The water tank of a mopping robot is filled by hand through a hole in its lid. This part closes the hole.

1. The hole is 14 mm across. Its land is 2.6 mm deep, below a round recess 19 mm across and 1.4 mm deep.
2. A channel 12 mm wide and 1.4 mm deep leads sideways from the recess and ends 31 mm from the hole's centre. From 15 mm outward it is 1.8 mm deeper, for a fingertip.
3. Nothing may stand above the lid, because the tank slides in under a deck.
4. A pump draws water from the closed tank, so air must be able to follow.
5. It is opened before every mopping run, with wet fingers, and must not leak when the robot tilts on a door strip.
6. We need 60,000 a year.

Daily opening with wet fingers calls for something soft that grips without a thread. Silicone seals at low force and keeps its spring in water, and one injection-moulded piece does the whole job.

The plug is 14.5 mm across in a 14 mm hole, so it is squeezed by 0.25 mm all round. It is a hollow skirt about 1.9 mm thick, which gives way more easily than a solid plug. Its end tapers to 13.2 mm to find the hole.

A flange 18.4 mm across and 1.4 mm thick fills the recess and ends flush with the lid. The pull tab is just as thick and 9 mm wide, and lies in the channel. It ends 21 mm from the centre, over the deeper part, where a fingertip gets under it.

A 1 mm hole through the middle lets air in as the pump draws. Whether it stays dry when a full tank tilts has to be tested, and water can drip out if the tank is turned over.

The part in FreeCAD (millimetres):

```python
"""Filler plug."""

import FreeCAD as App
import Part
from FreeCAD import Vector

FILLER_D = 14
PLUG_TAB = (21, 9)


def turned(*profile):
    """A profile of (radius, height) points, revolved about an upright axis."""
    points = [Vector(0, r, z) for r, z in profile]
    section = Part.Face(Part.makePolygon(points + points[:1]))
    return section.revolve(Vector(0, 0, 0), Vector(0, 0, 1), 360)


r = FILLER_D / 2
plug = turned((0.5, 0), (r + 2.2, 0), (r + 2.2, -1.4), (r + 0.25, -1.4), (r + 0.25, -4.4), (r - 0.4, -5), (r - 1.6, -5), (r - 1.7, -1.4), (0.5, -1.4))

# the pull tab
tab = Part.makeBox(PLUG_TAB[0] - r, PLUG_TAB[1], 1.4, Vector(r, -PLUG_TAB[1] / 2, -1.4))
tab = tab.makeFillet(1.5, [e for e in tab.Edges if e.BoundBox.ZLength > 1])

result = plug.fuse(tab).removeSplitter()
Part.show(result)
```
